In the gear case of a robot's forearm, this wheel takes one motor's torque to the innermost of three nested shafts. From the inner face of the motor plate, the shaft's 20 mm seat runs to a 24 mm shoulder 20 mm in, with a 6 × 4 × 14 mm key centred at 11.5 mm. The motor's pinion has 35 straight teeth of module 2 between 3 and 20 mm, on a centre distance of 90 mm. A second motor, also 90 mm from the shaft, must draw out past the wheel with its 64 mm pinion. The motor gives 8.8 N m, 21.6 at peak, and runs up to 4,000 rpm in grease. The wheel may have to come off in service, with no access behind it: the next shaft's wheel, 124 mm across, stands 3 mm away. 3,000 a year; the works can't grind teeth.

On 90 mm centres a 35-tooth pinion asks for 55 teeth. The tips then lie on 114 mm, and the second motor's pinion passes with 90 − 57 − 32 = 1 mm to spare.

At peak the wheel carries 21.6 × 55 / 35 = 34 N m, or 620 N at the teeth. Over the pinion's full 17 mm width this bends them with about 45 MPa. Strength is no issue; wear is. So the wheel is 16MnCr5, turned, hobbed and case hardened, with only the bore ground afterwards.

It is a plain disc without a hub, since the seat has no room for one. It is pressed on with 0.04 mm up to the shoulder, and the key backs up the press fit. Two M10 threads on an 82 mm circle run right through for a puller's screws, because nothing can reach round the rim from behind. Plain holes for a puller's hooks wouldn't get the wheel off. The press fit grips with about 200 MPa on 900 mm², so at a friction of 0.12 it takes 22 kN to draw, or 11 kN a hook. A toe that fits the 3 mm gap, 10 mm wide and loaded 2 mm out, would bend with 11,000 × 2 × 6 / (10 × 3²) = 1,470 MPa. An M10 screw carries the same 11 kN on 58 mm², with 190 MPa. The threads are masked from the case hardening. The screws go in no deeper than the wheel's 17 mm, so that they don't press on the next wheel.

The model, in FreeCAD:

```python
"""Twist wheel. z = 0 is the motor plate's outer face, 22 mm outside its inner face; z and the gears' stations run from there toward the shaft's shoulder."""

import math
import FreeCAD as App
import Part
from FreeCAD import Vector

LEAD_IN = 0.5
BACKLASH = 0.15  # of the spur gears
KEY = {"w": 6, "rise": 1.7}  # DIN 6885-3
WRIST_GEARS = {"module": 2, "width": 17, "puller": 10, "puller_circle": 82}
WHEEL_TEETH = {"twist": 55}  # stepped, so that each pinion draws out 1 mm clear of the other wheels
WRIST_MOTORS = {"twist": 25}  # station of the gears
TWIST_SHAFT = {"seat": 20}
Z = Vector(0, 0, 1)


def polar(r, angle, z=0):
    return Vector(r * math.cos(math.radians(angle)), r * math.sin(math.radians(angle)), z)


def section(r, start, width, edge=LEAD_IN):
    """A round piece whose radius shrinks by edge at both ends, or grows if edge is negative."""
    size = abs(edge)
    lower = Part.makeCone(r - edge, r, size, Vector(0, 0, start))
    middle = Part.makeCylinder(r, width - 2 * size, Vector(0, 0, start + size))
    upper = Part.makeCone(r, r - edge, size, Vector(0, 0, start + width - size))
    return middle.multiFuse([lower, upper])


def half_tooth(module, teeth, r):
    """Half the angle that a 20 degree involute tooth takes at radius r."""
    pitch_r, pressure = module * teeth / 2, math.radians(20)
    here = math.acos(min(1, pitch_r * math.cos(pressure) / r))
    return math.degrees((math.pi * module - BACKLASH) / (4 * pitch_r) + math.tan(pressure) - pressure - math.tan(here) + here)


def spur_teeth(module, teeth, start, width):
    """The gaps of a spur gear; a tooth stands on +x."""
    pitch_r = module * teeth / 2
    root, over = pitch_r - 1.25 * module, pitch_r + 1.1 * module
    middle = (root + over) / 2

    def at(r, side):
        return polar(r, 180 / teeth + side * (180 / teeth - half_tooth(module, teeth, r)), start)

    edges = [
        Part.Arc(at(root, -1), at(middle, -1), at(over, -1)).toShape(),
        Part.LineSegment(at(over, -1), at(over, 1)).toShape(),
        Part.Arc(at(over, 1), at(middle, 1), at(root, 1)).toShape(),
        Part.LineSegment(at(root, 1), at(root, -1)).toShape(),
    ]
    gap = Part.Face(Part.Wire(edges)).extrude(Z * width)
    return [gap.rotated(Vector(0, 0, 0), Z, 360 * k / teeth) for k in range(teeth)]


def tip(module, teeth):
    return module * (teeth + 2)


module, width = WRIST_GEARS["module"], WRIST_GEARS["width"]
teeth, start = WHEEL_TEETH["twist"], WRIST_MOTORS["twist"]
bore = TWIST_SHAFT["seat"]

# The blank's seam lies on -x, in a tooth gap; the bore's lies on +x, in the keyway
wheel = section(tip(module, teeth) / 2, start, width).rotated(Vector(0, 0, 0), Z, 180)
wheel = wheel.cut(section(bore / 2, start, width, -LEAD_IN))
wheel = wheel.cut(spur_teeth(module, teeth, start, width))
wheel = wheel.cut(Part.makeBox(bore / 2 + KEY["rise"], KEY["w"], width, Vector(0, -KEY["w"] / 2, start)))

# M10 threads for a puller's screws, masked from the case hardening
wheel = wheel.cut([
    Part.makeCylinder(WRIST_GEARS["puller"] / 2, width, polar(WRIST_GEARS["puller_circle"] / 2, angle, start))
    for angle in (90, 270)
])

result = wheel
Part.show(result)
```
